- Connects six tubes and a syringe to a pump's selector valve. In mm from the valve axis; z 0 is the back face, positive forward.
- Tubes: six 1/4-28 UNF flat-bottom fittings, fitted by hand from the front.
- Syringe, below: upright 1/4-28 UNF stud at z 4.5. Its cap ends 16.5 below the axis, its flat sealing nose 8 below. It pushes up with 117 N.
- Glass plate behind z 0: 14 x 12 x 2.5, its sides ground down from a 14.6 x 12.6 blank with corners of radius 6, with 1.2 holes on the axis and, every 60° from 0°, at radius 3.32; 90 N mm tries to turn it. An O-ring, 1.5 x 0.6, seals each hole.
- Housing: 40 across, with a recess 20 wide to centre the head.
- Clamp ring on z 8.5, opening 33.2, with lugs 5.8 across that reach in round the screws. Screws at radius 17.5: M3 at 36° and 216°, M2.5 at 144° and 324°.
- Water, ethanol, dilute bleach; 7 bar; 5–55 °C. Passages at least 1 mm.
- 1,500 a year.

PVDF withstands bleach and ethanol and holds a thread. The head is up to 15.5 mm thick between its faces, which would sink and void in a mould, so it is turned from bar, drilled and tapped.

The tube ports stand on a 30° cone, 13 mm from the axis. Sloping outward, they give the fittings more room: 13 mm between centres at the mouths, 18 mm at 10 mm further out. Drilled on at 30°, their passages would reach the back at 5.3 mm radius. They run at 40° instead and meet the glass plate's holes at 3.32 mm. All are at least 1.2 mm wide.

The underside is cut flat 16 mm below the axis for the syringe's port, whose floor is 8 mm deep.

At the back a 19.95 mm rim, 1.5 mm high, centres the head in the housing. Its oblong recess keeps the glass plate from turning. The O-rings lie in glands 0.48 mm deep, which squeeze them by a fifth.

The part in build123d (millimetres):

```python
"""Valve head."""

import math
from build123d import *

UNF = 6.35
CLEAR = {2: 2.2, 2.5: 2.7, 3: 3.2}
BREAK = 0.3  # the passages are cut from so far above the ports' floors
SYRINGE_Y = -13
VALVE_D = 40
VALVE_FLAT = 16
SEAT_T = 3.5
HOUSING_T = 5
FLANGE_T = 8.5
HEAD_T = 15.5
HEAD_Y = -SEAT_T - HOUSING_T
BOSS_D = 33
FACE_D = 20
SLOPE = 30
RIM_R = 1
SCALLOP = 6
SCREW_R, SCREW_ANGLE = 17.5, 36
SCREW_X, SCREW_V = SCREW_R * math.cos(math.radians(SCREW_ANGLE)), SCREW_R * math.sin(math.radians(SCREW_ANGLE))
BRIGHT_SCREWS, BLACK_SCREWS = [(SCREW_X, SCREW_V), (-SCREW_X, -SCREW_V)], [(-SCREW_X, SCREW_V), (SCREW_X, -SCREW_V)]
PORTS, PORT_R, PORT_DEPTH, PORT_THREAD, PORT_DRILL, PASSAGE = 6, 13, 6.5, 5.1, 5.5, 1.2  # 1/4-28 UNF, flat floor
PORT_MOUTH, COMMON_PASSAGE = 7, 1.5
COMMON_DEPTH, COMMON_THREAD = 8, 6.6  # 1/4-28 UNF for the syringe: full thread to 5.2, where the stud's ends at 4.6
PORT_H = HEAD_T - (PORT_R - FACE_D / 2) * math.tan(math.radians(SLOPE))
COMMON_H = HEAD_Y - SYRINGE_Y
STATOR_SIZE = (14, 12)
STATOR_PLAY = 0.05
RECESS_R = 3.55
REGISTER_D, RECESS = 19.95, 1.5  # a rim on the head's back holds the stator and centres the head in the housing
GLAND_D = 2.7
GLAND_H = 0.48
PASSAGE_SLOPE = 40  # steeper than the ports, for a small sealing face
FLOOR_R, FLOOR_H = PORT_R - PORT_DEPTH * math.sin(math.radians(SLOPE)), PORT_H - PORT_DEPTH * math.cos(math.radians(SLOPE))
PASSAGE_R = FLOOR_R - (FLOOR_H - GLAND_H) * math.tan(math.radians(PASSAGE_SLOPE))
PASSAGE_L = (FLOOR_H - GLAND_H) / math.cos(math.radians(PASSAGE_SLOPE)) + PASSAGE / 2
UP = (Align.CENTER, Align.CENTER, Align.MIN)
DOWN = (Align.CENTER, Align.CENTER, Align.MAX)


def outline(*corners):
    """A face through corners (x, y), or (x, y, radius) where they are round."""
    with BuildSketch(mode=Mode.PRIVATE) as face:
        Polygon(*[c[:2] for c in corners], align=None)
        for c in corners:
            if len(c) == 3:
                fillet(face.vertices().sort_by_distance((*c[:2], 0))[0], c[2])
    return face.sketch


def rectangle(xs, ys, radius=None):
    corners = [(xs[0], ys[0]), (xs[1], ys[0]), (xs[1], ys[1]), (xs[0], ys[1])]
    return outline(*[(*c, radius) if radius else c for c in corners])


def turned(*profile):
    """Revolves (diameter, z) points about z."""
    with BuildPart(mode=Mode.PRIVATE) as body:
        with BuildSketch(Plane.XZ):
            Polygon(*[(d / 2, z) for d, z in profile], align=None)
        revolve(axis=Axis.Z)
    return body.part


def facing(point, normal):
    return Location(Plane(point, z_dir=normal))


def valve_outline(flat=VALVE_FLAT):
    """Round, with a flat over the syringe."""
    with BuildSketch(mode=Mode.PRIVATE) as face:
        Circle(VALVE_D / 2)
        add(rectangle((-VALVE_D, VALVE_D), (-VALVE_D, -flat)), mode=Mode.SUBTRACT)
    return face.sketch


def stator_seat():
    """Oblong: every way that the stator fits it, its holes meet the passages."""
    return rectangle(*[(-size / 2 - STATOR_PLAY, size / 2 + STATOR_PLAY) for size in STATOR_SIZE], RECESS_R)


def passages():
    return [(0, 0)] + [(p.position.X, p.position.Y) for p in PolarLocations(PASSAGE_R, PORTS).local_locations]


def port_mouths():
    return [Rot(0, 0, k * 360 / PORTS) * Location((PORT_R, 0, PORT_H), (0, SLOPE, 0)) for k in range(PORTS)]


def passage_mouths():
    """Just above the floor of each port."""
    return [Rot(0, 0, k * 360 / PORTS) * Location((FLOOR_R, 0, FLOOR_H), (0, PASSAGE_SLOPE, 0)) * Pos(0, 0, BREAK) for k in range(PORTS)]


def valve_screw_holes(black):
    with Locations(*BRIGHT_SCREWS):
        Hole(CLEAR[3] / 2)
    with Locations(*BLACK_SCREWS):
        Hole(black / 2)


def head_profile():
    rim = HEAD_T - (BOSS_D - FACE_D) / 2 * math.tan(math.radians(SLOPE))
    return [(FACE_D, HEAD_T), (BOSS_D, rim), (BOSS_D, FLANGE_T), (VALVE_D, FLANGE_T), (VALVE_D, 0)]


with BuildPart() as head:
    add(turned((0, HEAD_T), *head_profile(), (0, 0)))
    fillet(head.edges().filter_by(GeomType.CIRCLE).group_by(Axis.Z)[-2], RIM_R)
    extrude(valve_outline(), HEAD_T, dir=(0, 0, 1), mode=Mode.INTERSECT)
    with Locations(*[(x, y, FLANGE_T) for x, y in BRIGHT_SCREWS + BLACK_SCREWS]):
        Cylinder(SCALLOP / 2, HEAD_T, align=UP, mode=Mode.SUBTRACT)
    valve_screw_holes(CLEAR[2.5])
    Cylinder(REGISTER_D / 2, RECESS, align=DOWN)
    extrude(stator_seat(), RECESS, dir=(0, 0, -1), mode=Mode.SUBTRACT)
    with Locations(*passages()):
        Cylinder(GLAND_D / 2, GLAND_H, align=UP, mode=Mode.SUBTRACT)
    with Locations(*port_mouths()):
        CounterSinkHole(UNF / 2, PORT_MOUTH / 2, PORT_THREAD, 90)
        Hole(PORT_DRILL / 2, PORT_DEPTH)
    with Locations(*passage_mouths()):
        Hole(PASSAGE / 2, PASSAGE_L + BREAK)
    with Locations(facing((0, -VALVE_FLAT, COMMON_H), (0, -1, 0))):
        CounterSinkHole(UNF / 2, PORT_MOUTH / 2, COMMON_THREAD, 90)
        Hole(PORT_DRILL / 2, COMMON_DEPTH)
        Hole(COMMON_PASSAGE / 2, VALVE_FLAT + PASSAGE / 2)
    Cylinder(PASSAGE / 2, COMMON_H, align=UP, mode=Mode.SUBTRACT)

result = head.part
```
